Two level arms of 40 mm square tube, one above the other, carry a control box beside a steel post. Each tube is welded to the box's back plate, which shuts the lower one; an M5 thread through the plate opens into the upper one. This piece joins the other end to the post, so that the box can come off whole. The box's back has 14 mm holes for a key in line with three of the four screws; the lowest screw lies just under the box, behind a conduit. The post's face is 60 mm wide with corners of 9 mm radius, and has two M6 threads per tube, 38 mm above and below the tube's axis. Each joint carries half of a 15 kg box whose centre lies about 180 mm from the post. 120 a year are needed.

Half the box is 74 N at 180 mm, or 13 N m. Over screws 76 mm apart that is about 175 N of pull, so access and welding set the shape more than strength does.

It is a flat flange, laser-cut from 6 mm S235. At 100 mm high it carries both screws clear of the 40 mm tube, where a straight key reaches three of the four from the front, through the holes in the box. The lowest takes an angled key from under the box. At 50 mm wide it leaves 5 mm beside the tube for the seam and stays within the post's 60 mm. Between its corners the post is flat over only 42 mm, so the outer 4 mm on each side stand over the rounding and bear nothing, which so small a load allows.

A third 6.6 mm hole sits in the middle. The lower tube is closed at its far end, and without this vent the hot air would blow through the last of the weld. The upper one could breathe through the M5 thread, but one piece serves both.

CAD program (FreeCAD, mm):

```python
"""Standoff foot."""

import FreeCAD as App
import Part
from FreeCAD import Vector

STANDOFF = 40
FOOT_T, FOOT_L, FOOT_BOLTS = 6, 100, 76
CLEAR = {3: 3.4, 4: 4.5, 5: 5.5, 6: 6.6, 8: 9, 10: 11, 12: 13.5, 16: 17.5}


def cut_circles(shape, d, places):
    return shape.cut([Part.makeCylinder(d / 2, FOOT_T + 2, Vector(x, y, -1)) for x, y in places])


width = STANDOFF + 10
foot = Part.makeBox(width, FOOT_L, FOOT_T, Vector(-width / 2, -FOOT_L / 2, 0))
foot = foot.makeFillet(5, [e for e in foot.Edges if e.BoundBox.ZLength > FOOT_T / 2])
foot = cut_circles(foot, CLEAR[6], [(0, -FOOT_BOLTS / 2), (0, 0), (0, FOOT_BOLTS / 2)])  # the middle one vents the tube

result = foot
Part.show(result)
```
